Three planet gears turn on 4 mm pins whose front ends are pressed into a carrier. Please design the piece that holds the rear ends and closes the carrier.

The pins stand on radius 11.25 mm, 120° apart, and reach 2.3 mm past the carrier's rear face. Midway between them, on the same radius, the carrier has three posts with M3 threads. A hardened thrust washer, 11 mm across, runs against this piece at each pin. During assembly a 10 mm sun gear passes through the middle. The motor's fixed face lies 4 mm behind the posts, and in that space fixed screw heads leave a circle of 38.5 mm free.

In an emergency stop each pin carries 200 N, shared by its two ends. Greased, 3,000 a year. We will not pay for a press tool at that number.

A flat disc does this job. C45 sheet 3 mm thick is laser-cut to 32 mm outside and 11 mm inside, which leaves 3.2 mm to the fixed screw heads and 0.5 mm round the passing sun. It also leaves 1 mm to the motor's face.

Laser edges are too rough to locate pins, so the three pin holes are drilled and reamed to 4.02 mm. That is a slip fit: the plate goes on over all three pins at once, their front ends being pressed already. Less the chamfers, 1.8 mm of pin bears in it, and half of 200 N on that is 100 / (4 × 1.8) = 14 MPa, so the thickness is ample.

Three countersunk M3 screws hold it. Their heads sink into the rear face, because anything that stood proud would eat into the 1 mm of running clearance.

The model, in FreeCAD:

```python
"""Carrier plate. z = 0 is its rear face, toward the motor; its front face, at z = 3, lies on the carrier's posts."""

import FreeCAD as App
import Part
from FreeCAD import Vector

FINE_EDGE = 0.2
SLIP = 0.02  # play of the pins, added to their holes
CLEARANCE_HOLE = {2.5: 2.9, 3: 3.4, 4: 4.5}
MODULE = 0.5
SUN_TEETH, PLANET_TEETH, PLANETS = 18, 27, 3
ORBIT_R = MODULE * (SUN_TEETH + PLANET_TEETH) / 2
NEEDLE_BEARING_BORE = 4  # shaft diameter, inside the needles
PLANET_PIN_D = NEEDLE_BEARING_BORE
CARRIER_D = 32
PLATE_T = 3
PLATE_BORE = 11
PLATE_M = 3
POST_ANGLE = 180 / PLANETS


def hole(d, depth, mouth=FINE_EDGE):
    """A hole down from z = 0 with a chamfered mouth."""
    points = [(0, 0), (d / 2 + mouth, 0), (d / 2, -mouth), (d / 2, -depth), (0, -depth), (0, 0)]
    profile = Part.Face(Part.makePolygon([Vector(x, 0, z) for x, z in points]))
    return profile.revolve(Vector(0, 0, 0), Vector(0, 0, 1), 360)


def sink_d(m):
    return 2.24 * m  # ISO 10642 head


def countersunk(m, depth):
    return hole(CLEARANCE_HOLE[m], depth, mouth=(sink_d(m) - CLEARANCE_HOLE[m]) / 2)


def from_below(shape, z):
    return shape.transformed(App.Placement(Vector(0, 0, z), App.Rotation(Vector(1, 0, 0), 180)).toMatrix())


def on_orbit(shape, start_angle=0):
    moved = shape.translated(Vector(ORBIT_R, 0, 0))
    return [moved.rotated(Vector(0, 0, 0), Vector(0, 0, 1), start_angle + i * 360 / PLANETS) for i in range(PLANETS)]


plate = Part.makeCylinder(CARRIER_D / 2, PLATE_T)
plate = plate.cut(Part.makeCylinder(PLATE_BORE / 2, PLATE_T))

pin_hole = hole(PLANET_PIN_D + SLIP, PLATE_T).translated(Vector(0, 0, PLATE_T))
for cutter in on_orbit(pin_hole):
    plate = plate.cut(cutter)

screw_hole = from_below(countersunk(PLATE_M, PLATE_T), 0)
for cutter in on_orbit(screw_hole, POST_ANGLE):
    plate = plate.cut(cutter)

result = plate
Part.show(result)
```
